Two of these pads form the face with which a vacuum gripper holds a carton by its top. Each is stuck under a film, 440 × 126 mm, that has ten by five valve slots of 8 × 2 mm, spaced 43 mm along and 21 mm across about its centre. The pad must seal each valve's own patch of carton from the next. Together the pads hold twice a 50 kg load at 0.25 bar of vacuum, so each must hold 490 N. Carton tops are uneven, and straps 12 mm wide and 0.6 mm thick may run across the pad anywhere. It wears, and must be replaceable without tools. 80 a year for new grippers.

490 N at 0.25 bar needs 196 cm² of open area. Fifty slots of 30 × 15 mm with round ends are 4.02 cm² each, 201 cm² together, so the openings can hardly be smaller.

The grid then leaves 13 mm of foam between slots along the pad and 6 mm between rows. The 13 mm matters: a 12 mm strap straight across the pad lies over one column of five cells at most. Midway between two columns, though, it leaves only 0.5 mm of foam on each side, too little to be sure of a seal beside a 0.6 mm step, and can disturb ten. The rim is at least 11.5 mm wide.

The pad is soft cellular rubber, cut from self-adhesive sheet 20 mm thick. Suction squeezes it by about 5 mm, many times the thickness of a strap, so it can close round the strap's edges and follow a bulging lid. Where it fails to close, the pad as drawn misses its 490 N: at 0.25 bar 45 cells hold 452 N, and 40 hold 402 N. Larger openings would thin the foam between them, so the gripper's designer is asked to set the valve that reports a carton as held to 0.35 bar instead of 0.25, before strapped cartons are lifted. There 35 cells hold 492 N, which allows for fifteen lost ones: three straps over a column each, or one midway and one over a column.

The outline matches the film, 440 × 126 mm with 4 mm corners. The foam's own adhesive holds it and peels off the film, so a worn pad is changed by hand.

The part in CadQuery (millimetres):

```python
"""Foam pad."""

import cadquery as cq

ROW_PITCH = 21
ROWS = 5
CELL_PITCH, CELLS = 43, 10  # openings along the pad
PAD_L, PAD_W, PAD_T, PAD_R = 440, 126, 20, 4
OPENING_L, OPENING_W = 30, 15

result = (
    cq.Workplane("XY")
    .box(PAD_L, PAD_W, PAD_T, centered=(True, True, False))
    .edges("|Z")
    .fillet(PAD_R)
    .cut(
        cq.Workplane("XY")
        .rarray(CELL_PITCH, ROW_PITCH, CELLS, ROWS)
        .slot2D(OPENING_L, OPENING_W)
        .extrude(PAD_T)
    )
)
```
